This piece mounts a servo motor on a gearbox and carries the front bearing. z = 0 is the mounting face, z to the rear.
- Gearbox: 130 mm square face, pilot 110 h7 reaching to z = -5, four M8 on a 145 mm circle at 45°. Nothing may stand beyond the pilot's end.
- Housing: joint face at z = 13.5, register 124 mm and 6.5 deep, sealed by a 1.5 mm O-ring cord. Four M5 x 20 screws from the front at x ±58.5, y ±31, heads below the mounting face.
- Bearing 25 x 62 x 17 from z = 7 to 24. A plate at z = 24 clamps its outer ring, drawn by four M4 screws from the front on a 73 mm circle at 45°, each with a 1 mm sealing washer under its head.
- Shaft seal 24 x 40 x 7 from z = -4.5 to 2.5.
- Loads: 1,550 N radial at the bearing, thrust of 520 N forward and 270 N rearward, 28.75 N m.
- Coolant spray; 12,000 a year.

Bearing, seal, pilot and register must share one axis, so one piece carries them all. It is die-cast in A380 and turned on both sides.

A solid plate would cast badly. I core it from both sides to a 4 mm web, with four ribs behind and eight in front, and pocket the corners beside the mounting holes.

The bearing hub has a wall of about 4 mm round a 62.02 mm seat. A shoulder at z = 7 takes forward thrust. The hub ends at z = 23.85, 0.15 mm short of the bearing's face, so the plate clamps the ring and not the hub.

The M5 heads are 5 mm high and sit in bores 9.5 mm wide and 5.5 deep. The M4 heads stand in the recess inside the pilot: washer and head together take all its 5 mm. On the bare floor that leaves nothing for the casting: the recess floor and the pilot's end are both as cast, and at the usual ±0.25 mm on such a depth a head can stand 0.25 mm beyond the pilot. So the four washer seats are spot-faced, 9 mm wide, to z = 0.5, measured from the turned mounting face. The heads end at z = -4.5, which is still 0.25 mm inside a pilot cast 0.25 mm short.

The spigot is 123.93 mm across and 6 mm long, with a land on each side of its O-ring groove.

The model, in CadQuery:

```python
"""Front flange."""

import math
import cadquery as cq

FRAME, FRAME_CORNER, FLANGE_T = 130, 10, 13.5
PILOT_D, PILOT_H = 109.98, 5
MOUNT_PCD, MOUNT_D = 145, 9
STOCK = 0.5
LEAD = 0.5
FLOAT = 0.07
DRAFT, CORE_DRAFT = 1.5, 2
CLEAR = {3: 3.4, 4: 4.5, 5: 5.5}
LUG_X = 58.5
LUG_Y = 31
TIE_SCREWS = [(sx * LUG_X, sy * LUG_Y) for sx, sy in ((1, 1), (-1, 1), (-1, -1), (1, -1))]
REGISTER_D, SPIGOT_L, SPIGOT_BORE_R = 124, 6, 59.5
GROOVE_W = 2.15
GROOVE_DEPTH = 1.17
FRONT_BEARING, FRONT_BEARING_Z = (25, 62, 17), 7
SEAL, SEAL_Z = (24, 40, 7), -4.5
SEAT_PLAY = 0.02
WEB_T, FRONT_HUB_R, SEAL_BOSS_R, PILOT_BORE_R, SHAFT_HOLE_R, SHOULDER_R = 4, 35, 24.5, 51, 15, 27
KEEPER_Z = FRONT_BEARING_Z + FRONT_BEARING[2]
FRONT_HUB_END = KEEPER_Z - 0.15  # the keeper clamps the outer ring even at its least width
KEEPER_PCD = 73
KEEPER_LOBE = 4.6
HEAD_BORE_D = 9.5
HEAD_BORE_DEPTH = 5.5
WASHER_SEAT_D, WASHER_SEAT_Z = 9, 0.5  # spot faces that keep the keeper screws' heads inside the pilot's cast end
FLANGE_POCKETS = [[(43, 44), (46, 62), (16, 62), (32, 54)], [(50, 38), (62, 38), (62, 46), (44, 43)]]


def polar(radius, angle):
    return radius * math.cos(math.radians(angle)), radius * math.sin(math.radians(angle))


def circle_of(pcd, count, start=0):
    return [polar(pcd / 2, start + 360 * k / count) for k in range(count)]


MOUNT_HOLES = circle_of(MOUNT_PCD, 4, 45)
KEEPER_SCREWS = circle_of(KEEPER_PCD, 4, 45)


def station(z):
    return cq.Workplane("XY", origin=(0, 0, z))


def revolved(*points):
    """A closed outline of (radius, z), revolved about the shaft's axis."""
    return cq.Workplane("XZ").polyline(points).close().revolve(360, (0, 0, 0), (0, 1, 0))


def bores(places, d, depth):
    """Round cutters from the flange's front face."""
    return station(0).pushPoints(places).circle(d / 2).extrude(depth)


def spigot_profile(bore_d, root, way):
    """A spigot with its O-ring groove as (radius, z), from the tip to the shoulder at root; it points along way."""
    r, tip, middle = (bore_d - FLOAT) / 2, root + way * SPIGOT_L, root + way * SPIGOT_L / 2
    near, far = middle + way * GROOVE_W / 2, middle - way * GROOVE_W / 2
    return [(r - LEAD, tip), (r, tip - way * LEAD), (r, near), (r - GROOVE_DEPTH, near), (r - GROOVE_DEPTH, far), (r, far), (r, root)]


def spigot_cut(bore_d, root, way):
    """What turning takes off round a spigot and from the joint face."""
    profile = spigot_profile(bore_d, root, way)
    beyond = root + way * (SPIGOT_L + 0.1)
    return revolved((profile[0][0], beyond), *profile, (FRAME, root), (FRAME, beyond))


FLANGE_PILOT = [(PILOT_D / 2 - LEAD, -PILOT_H), (PILOT_D / 2, LEAD - PILOT_H), (PILOT_D / 2, 0)]
FLANGE_SEAL_SEAT = [(SEAL[1] / 2 + LEAD, -PILOT_H), (SEAL[1] / 2, LEAD - PILOT_H), (SEAL[1] / 2, SEAL_Z + SEAL[2]), (SHAFT_HOLE_R, SEAL_Z + SEAL[2]), (SHAFT_HOLE_R, FRONT_BEARING_Z - 2)]
FRONT_SEAT_R = (FRONT_BEARING[1] + SEAT_PLAY) / 2
FLANGE_BEARING_SEAT = [(FRONT_SEAT_R + LEAD, FRONT_HUB_END), (FRONT_SEAT_R, FRONT_HUB_END - LEAD), (FRONT_SEAT_R, FRONT_BEARING_Z), (SHOULDER_R, FRONT_BEARING_Z), (SHOULDER_R, FRONT_BEARING_Z - 2)]


def flange_front_cores():
    """Pockets beside the mounting bosses."""
    depth = FLANGE_T + STOCK - WEB_T
    pockets = cq.Sketch()
    for corners in FLANGE_POCKETS:
        pockets = pockets.polygon([*corners, corners[0]])
    pockets = pockets.vertices().fillet(1.5).reset()
    return (
        station(-STOCK)
        .placeSketch(pockets)
        .extrude(depth, taper=3)
        .union(station(-STOCK).pushPoints([polar(MOUNT_PCD / 2 + MOUNT_D + 1, 45)]).slot2D(12, 4, 135).extrude(depth, taper=3))
        .union(station(-STOCK).pushPoints([(FRAME / 2 - 4.7, LUG_Y - HEAD_BORE_D - 0.5)]).circle(2.2).extrude(depth, taper=3))
        .mirror("YZ", union=True)
        .mirror("XZ", union=True)
    )


def flange_casting():
    hub_end, spigot_end = FRONT_HUB_END + STOCK, FLANGE_T + SPIGOT_L
    square = cq.Sketch().rect(FRAME, FRAME).vertices().fillet(FRAME_CORNER).reset()
    casting = (
        station(0)
        .placeSketch(square)
        .extrude(FLANGE_T + STOCK, taper=DRAFT)
        .union(revolved((0, -PILOT_H), (PILOT_D / 2 + 0.4, -PILOT_H), (PILOT_D / 2 + 0.6, 0), (REGISTER_D / 2 + 0.6, FLANGE_T), (REGISTER_D / 2 + 0.4, spigot_end), (0, spigot_end)))
    )
    # Cored from both sides down to the web
    casting = (
        casting
        .cut(revolved((SEAL_BOSS_R, -PILOT_H), (SEAL_BOSS_R + 0.5, 0), (PILOT_BORE_R - 0.5, 0), (PILOT_BORE_R, -PILOT_H)))
        .cut(revolved((0, WEB_T), (SPIGOT_BORE_R - 2, WEB_T), (SPIGOT_BORE_R - 0.6, WEB_T + 1.5), (SPIGOT_BORE_R, spigot_end), (0, spigot_end)))
    )
    # Bearing hub, the keeper's bosses and their ribs
    hub = revolved((0, WEB_T), (FRONT_HUB_R + 2, WEB_T), (FRONT_HUB_R + 0.7, WEB_T + 1.5), (FRONT_HUB_R, hub_end), (0, hub_end))
    bosses = station(WEB_T).pushPoints(KEEPER_SCREWS).circle(KEEPER_LOBE + 0.4).extrude(hub_end - WEB_T, taper=CORE_DRAFT)
    hub_ribs = (
        station(WEB_T)
        .polarArray((FRONT_HUB_R + SPIGOT_BORE_R) / 2, 0, 360, 4)
        .rect(SPIGOT_BORE_R - FRONT_HUB_R + 2, 3.6)
        .extrude(8, taper=3)
    )
    pilot_ribs = (
        station(0)
        .polarArray((SEAL_BOSS_R + PILOT_BORE_R) / 2, 22.5, 360, 8)
        .rect(PILOT_BORE_R - SEAL_BOSS_R + 2, 3)
        .extrude(-3, taper=6)
    )
    return casting.union(hub).union(bosses).union(hub_ribs).union(pilot_ribs).cut(flange_front_cores())


flange = (
    flange_casting()
    .cut(revolved(*FLANGE_PILOT, (FRAME, 0), (FRAME, -PILOT_H)))
    .cut(spigot_cut(REGISTER_D, FLANGE_T, 1))
    .cut(revolved((0, -PILOT_H), *FLANGE_SEAL_SEAT, *FLANGE_BEARING_SEAT[::-1], (SPIGOT_BORE_R, FRONT_HUB_END), (SPIGOT_BORE_R, KEEPER_Z + 1), (0, KEEPER_Z + 1)))
    .cut(bores(MOUNT_HOLES, MOUNT_D, KEEPER_Z))
    .cut(bores(TIE_SCREWS, CLEAR[5], KEEPER_Z))
    .cut(bores(KEEPER_SCREWS, CLEAR[4], KEEPER_Z))
    .cut(bores(TIE_SCREWS, HEAD_BORE_D, HEAD_BORE_DEPTH))
    .cut(bores(KEEPER_SCREWS, WASHER_SEAT_D, WASHER_SEAT_Z))
)

result = flange
```
